Plastic fenders on a robot end in round posts that plug into sockets on the frame. Please design that socket. Measure outward from the side plate's face, along the post's axis.

The plate is 8 mm thick and has an M5 thread on the axis. A sheet-metal shell stands from 7 to 9 mm, with an 18 mm hole, and must not be clamped. The post is 15.8 mm across. Its tip is at 19 mm, a collar of 20 mm across rests at 34 mm, and a groove 13 mm across runs from 24.9 to 29.1 mm, by which the post is locked. With the fender on, a hand tool reaches the socket only from the side, square to the axis.

Someone leaning on the fender loads one post with 150 N across, 55 mm from the plate. Wet and dirty. Keep within 32 mm across. 600 a year.

It is a round part on one axis, needed 600 times a year, so it is turned from 6061-T6 bar.

A 16 mm stem stands on the plate and passes the shell's hole with 1 mm all round. The cup widens to 25 mm only at 10 mm, 1 mm outside the shell, so the shell stays unclamped.

One M5 screw goes through the floor at 13 mm. Its 5 mm head ends at 18, 1 mm short of the post's tip. The bore is 16 mm, which gives the post 0.2 mm of play, and the rim at 34 mm stops its collar.

An M4 thread through the 4.5 mm wall, at 27 mm, takes a set screw into the groove. It can be turned to face wherever the tool comes from.

Leaning makes 150 × 0.055 = 8.3 N m, or 21 MPa in the stem. With about 4.5 kN in the screw the foot begins to lift near 9.6 N m.

CAD program (FreeCAD, mm):

```python
"""Fender cup."""

import math
import FreeCAD as App
import Part
from FreeCAD import Vector

CLEAR = {3: 3.4, 4: 4.5, 5: 5.5, 6: 6.6, 8: 9}
COVER_POST_D = 16
CUP_D = 25
CUP_STEM_L = 10
CUP_FLOOR = 13
CUP_L = 34
POST_GROOVE = (13, 27, 4.2)


def turn(profile):
    """Revolves (diameter, z) corners about Z; a third number chamfers that corner."""
    points = [Vector(d / 2, 0, z) for d, z in chamfered(profile)]
    face = Part.Face(Part.makePolygon([*points, points[0]]))
    return face.revolve(Vector(0, 0, 0), Vector(0, 0, 1), 360)


def chamfered(profile):
    points = []
    for before, (d, z, *size), after in zip([profile[-1], *profile], profile, [*profile[1:], profile[0]]):
        for other in (before, after) if size else ():
            share = size[0] / math.hypot((other[0] - d) / 2, other[1] - z)
            points.append((d + (other[0] - d) * share, z + (other[1] - z) * share))
        points += [] if size else [(d, z)]
    return points


FENDER_CUP = [(CLEAR[5], 0), (COVER_POST_D, 0, 0.5), (COVER_POST_D, CUP_STEM_L), (CUP_D, CUP_STEM_L, 0.5), (CUP_D, CUP_L, 0.5), (COVER_POST_D, CUP_L, 0.5), (COVER_POST_D, CUP_FLOOR), (CLEAR[5], CUP_FLOOR)]
CUP_SCREW = Vector(0, -CUP_D / 2, POST_GROOVE[1])

cup = turn(FENDER_CUP)
# The drill starts 1 mm outside the wall
drill = Part.makeCylinder(4 / 2, CUP_D / 2 + 1, CUP_SCREW - Vector(0, 1, 0), Vector(0, 1, 0))
cup = cup.cut(drill)

result = cup
Part.show(result)
```
